Design the stud that passes the force of a disc-spring stack to the moving contact of a vacuum circuit breaker: 1,340 N as the contacts touch and 2,400 N closed, when the stack is 3.5 mm shorter. Heights are from the floor of the spring cup, whose bore is 32 mm: the stack (31.5 mm outside, 16.3 mm bore, bearing at its outer rim) reaches 34.5 mm, a retaining nut 10 mm high begins at 40.5 mm, and the contact's bolt head, 17 mm across flats with an M12 thread 19 mm deep, begins at 69 mm. The nut's hole is 18 mm round with two flats 16 mm apart, through which the cup must be able to screw the stud into the bolt yet slide along it for 10,000 operations; 4,500 are needed a year.

One turned piece of C45 guides the springs, takes their force and screws into the contact's bolt.

- **Guide:** a 16 mm spigot runs 27 mm down into the 16.3 mm bore of the discs and keeps them in line. It ends 7.5 mm above the cup's floor, so 4 mm remain after the 3.5 mm of travel.
- **Head:** 31.8 mm across, it slides in the 32 mm cup and fills the 6 mm between stack and nut. The discs press at its rim, about 6.5 mm outside the shank. Taken as a plain cantilever, that is 2,400 x 6.5 / 56 mm of root on 6 mm of depth, about 46 MPa.
- **Shank:** 17.9 mm with two milled flats 15.9 mm apart. It slides through the nut but can't turn in it, so turning the cup drives the thread home.
- **Thread:** the shank's shoulder seats on the bolt head and takes the push. The M12 end is 16 mm long with a 3 mm relief, and stops short of the thread's 19 mm depth.

The stud is zinc-plated.

The model, in CadQuery:

```python
"""Push stud. z = 0 is the underside of its head, 34.5 above the spring cup's floor; z points to the contact."""

import cadquery as cq

RUN = 0.05
CONICAL_WASHERS = {10: (16, 10.5, 1.5), 12: (18, 13, 1.5), 16: (24, 17, 2)}  # thread, (outside, bore, thickness); drawn pressed flat
FLEX_T = 10
STEM_WASHER_T = 6
STEM_BOLT_HEAD = (17, 30)
STUD_THREAD = 16
STUD_RELIEF = 3
BOTTLE_Z = 422
STEM_END = -109
STEM_Z = BOTTLE_Z + STEM_END
SPRING_CUP_Z = 190
SPRING_CUP_FLOOR = 6.5
STACK_L = 34.5
STUD_HEAD = 6
STACK_Z = SPRING_CUP_Z + SPRING_CUP_FLOOR

STEM_WASHER_Z = STEM_Z - FLEX_T - STEM_WASHER_T
STEM_BOLT_Z = STEM_WASHER_Z - CONICAL_WASHERS[12][2]
PUSH_STUD_D = 18
STUD_FLATS = 16

STUD_Z = STACK_Z + STACK_L
STUD_SHOULDER = STEM_BOLT_Z - STEM_BOLT_HEAD[1] - STUD_Z

tip = STUD_SHOULDER + STUD_THREAD
turned = (
    cq.Workplane("XZ")
    .polyline([(0, -27), (7, -27), (8, -26), (8, 0), (15.9, 0), (15.9, STUD_HEAD), (4.7, STUD_HEAD), (4.7, STUD_SHOULDER + STUD_RELIEF), (6, STUD_SHOULDER + STUD_RELIEF),
               (6, tip - 1), (5, tip), (0, tip)])  # M12
    .close()
    .revolve(360, (0, 0), (0, 1))
)

shank_l = STUD_SHOULDER - STUD_HEAD
flats = (
    cq.Workplane("XY", origin=(0, 0, STUD_HEAD))
    .rect(STUD_FLATS - 2 * RUN, 2 * PUSH_STUD_D)
    .extrude(shank_l)
)
shank = (
    cq.Workplane("XY", origin=(0, 0, STUD_HEAD))
    .circle((PUSH_STUD_D - 2 * RUN) / 2)
    .extrude(shank_l)
    .intersect(flats)
)

result = turned.union(shank)
```
